This is the top skin of a machine cabinet where liquid PVC gets spilt, 100 a year. The datum is the middle of the cabinet at deck height; front is the operator's side.

The frame below is 996 mm wide and ends 398 mm behind the datum. A table drive, 204 wide and reaching from 345 back to 346 forward, must lower through the middle. At the front, two control consoles slope from 430 mm forward down to 515 mm forward and 80.5 mm lower. They fill x = 150 to 498 on each side, with an open bay between them back to 400 mm forward.

Each console takes a 342 × 108 panel on four M4 screws at ±163 and ±46 from its middle. The parts behind it reach 153 mm sideways and are 80 mm high. Also needed: an M12 lamp stem at x 470, 300 forward; two M4 gutter screws at x 340 and 370, 57 forward; and cable looms of about 20 × 52 at x ±430, 240 back. To keep spills out of the cabinet, an upstand is welded on top round the drive, with its inner faces 108 to each side and 396 to front and back, and a hollow column, 90 × 200, is welded over each loom in the rear corners.

The top and both console slopes can be one sheet, so there is no seam between them to catch paste. I use 2 mm DC01, laser cut and bent once along the line 430 mm forward, by about 43°. The bay is cut out between the consoles, which leaves two wings 348 mm wide.

The middle opening is 214 × 694 mm. That gives the drive at least 1 mm at each end and 5 mm at each side as it is lowered in.

Each slope is 117 mm long. Its window is 310 × 84 mm, which clears the parts behind the panel by at least 2 mm all round, and still leaves a border for the screws. Those holes, and the two for the gutter, are 5.4 mm for M4 clinch nuts, because 2 mm of sheet is too thin for a lasting thread. The loom slots are 30 × 60 mm with 10 mm corners, so an edge grommet fits. The lamp has a 12.5 mm hole.

CAD program (build123d, mm):

```python
"""Deck. The top of the cabinet; its two front wings slope down as the consoles.

z = 0 is the floor, 672 below the datum at the deck's upper face; y runs to the rear."""

from build123d import *

DOWN = (0, 0, -1)
RIGHT = (1, 0, 0)
SIDES = (-1, 1)
SHEET = 2
CLINCH_D = {4: 5.4, 5: 6.4}
HALF_W = 500
HALF_D = 400
DECK = 672
IN_W, IN_D, UNDER_DECK = HALF_W - SHEET, HALF_D - SHEET, DECK - SHEET
NOSE_Y = -515
SLOPE_Y = -430
SLOPE_Z = 591.5
LIP_Z0 = 545
BAY = 150
DECK_LINE = [(IN_D, DECK), (SLOPE_Y, DECK), (NOSE_Y, SLOPE_Z)]
LAMP_AT = (470, -300)
RISER_WAY, RISER_SLOT = (430, 240), (30, 60, 10)  # cable way from the cabinet into each column
CONSOLE_X = (BAY + IN_W) / 2
KEY_WINDOW = (310, 84)
KEY_PANEL_SCREWS = (163, 46)
Y_WELL = (107, 347)
DRAIN_X = 355
GUTTER_SCREWS = [(-15, -57), (15, -57)]
CUT = Mode.SUBTRACT


def block(x0, x1, y0, y1, z0, z1, mode=Mode.ADD):
    with Locations(((x0 + x1) / 2, (y0 + y1) / 2, (z0 + z1) / 2)):
        Box(abs(x1 - x0), abs(y1 - y0), abs(z1 - z0), mode=mode)


def pins(spots, way, d, length, mode=Mode.ADD):
    with Locations(*[Plane(tuple(spot), z_dir=way) for spot in spots]):
        Cylinder(d / 2, length, align=(Align.CENTER, Align.CENTER, Align.MIN), mode=mode)


def drill(spots, way, d, depth):
    pins(spots, way, d, depth, CUT)


def corner_at(sketch, point):
    return sketch.vertices().sort_by_distance((*point, 0))[0]


def prism(plane, outline, depth, mode=Mode.ADD):
    """An outline of (x, y) or (x, y, radius) corners, extruded along the plane's normal."""
    with BuildSketch(plane) as sketch:
        Polygon(*[p[:2] for p in outline], align=None)
        for p in outline:
            if len(p) > 2:
                fillet(corner_at(sketch, p[:2]), p[2])
    return extrude(sketch.sketch, amount=depth, dir=plane.z_dir, mode=mode)


def pads(plane, spots, w, h, r, depth, mode=Mode.ADD):
    """Like rectangles with corner radius r, extruded along the plane's normal."""
    with BuildSketch() as sketch:
        RectangleRounded(w, h, r) if r else Rectangle(w, h)
    extrude([plane * Pos(spot) * sketch.face() for spot in spots], amount=depth, mode=mode)


def far_face(line, t):
    """The corners of a sheet's other face; the metal lies to the left of the line."""
    ways = [(Vector(b) - Vector(a)).normalized() for a, b in zip(line, line[1:])]
    lefts = [Vector(-w.Y, w.X) for w in ways]
    shifts = [lefts[0], *((a + b) / (1 + a.dot(b)) for a, b in zip(lefts, lefts[1:])), lefts[-1]]
    return [(p[0] + t * s.X, p[1] + t * s.Y) for p, s in zip(line, shifts)]


def bent(plane, line, t, length, r=None):
    """A sheet bent along a line of corners, with one inside radius: the thickness unless given."""
    r, other = r or t, far_face(line, t)
    inward = [(Vector(b) - Vector(a)).cross(Vector(c) - Vector(b)).Z > 0 for a, b, c in zip(line, line[1:], line[2:])]
    near = [line[0], *((*p, r + t * k) for p, k in zip(line[1:], inward)), line[-1]]
    far = [other[0], *((*p, r + t * (not k)) for p, k in zip(other[1:], inward)), other[-1]]
    prism(plane, near + far[::-1], length)


def across(x):
    """The section plane at x: its sketches lie in y and z."""
    return Plane.YZ.offset(x)


def level(z):
    return Plane.XY.offset(z)


def four(x, y):
    return [(s * x, t * y) for s in SIDES for t in SIDES]


def on(z, spots):
    return [(x, y, z) for x, y in spots]


def console(side):
    """The slope of one console, seen from above."""
    up_slope = Vector(0, SLOPE_Y - NOSE_Y, DECK - SLOPE_Z).normalized()
    return Plane((side * CONSOLE_X, (NOSE_Y + SLOPE_Y) / 2, (SLOPE_Z + DECK) / 2), RIGHT, Vector(RIGHT).cross(up_slope))


with BuildPart() as deck:
    bent(across(-IN_W), DECK_LINE, SHEET, 2 * IN_W)
    block(-BAY, BAY, NOSE_Y - 1, -HALF_D, LIP_Z0, DECK, CUT)
    pads(level(UNDER_DECK), [(0, 0)], 2 * Y_WELL[0], 2 * Y_WELL[1], 2, SHEET, CUT)
    pads(level(UNDER_DECK), [(s * RISER_WAY[0], RISER_WAY[1]) for s in SIDES], *RISER_SLOT, SHEET, CUT)
    drill([(DRAIN_X + x, y, DECK) for x, y in GUTTER_SCREWS], DOWN, CLINCH_D[4], SHEET)
    drill(on(DECK, [LAMP_AT]), DOWN, 12.5, SHEET)
    for slope in map(console, SIDES):
        pads(slope, [(0, 0)], *KEY_WINDOW, 2, -SHEET, CUT)
        drill([slope.from_local_coords(p) for p in on(0, four(*KEY_PANEL_SCREWS))], -slope.z_dir, CLINCH_D[4], SHEET)

result = deck.part
```
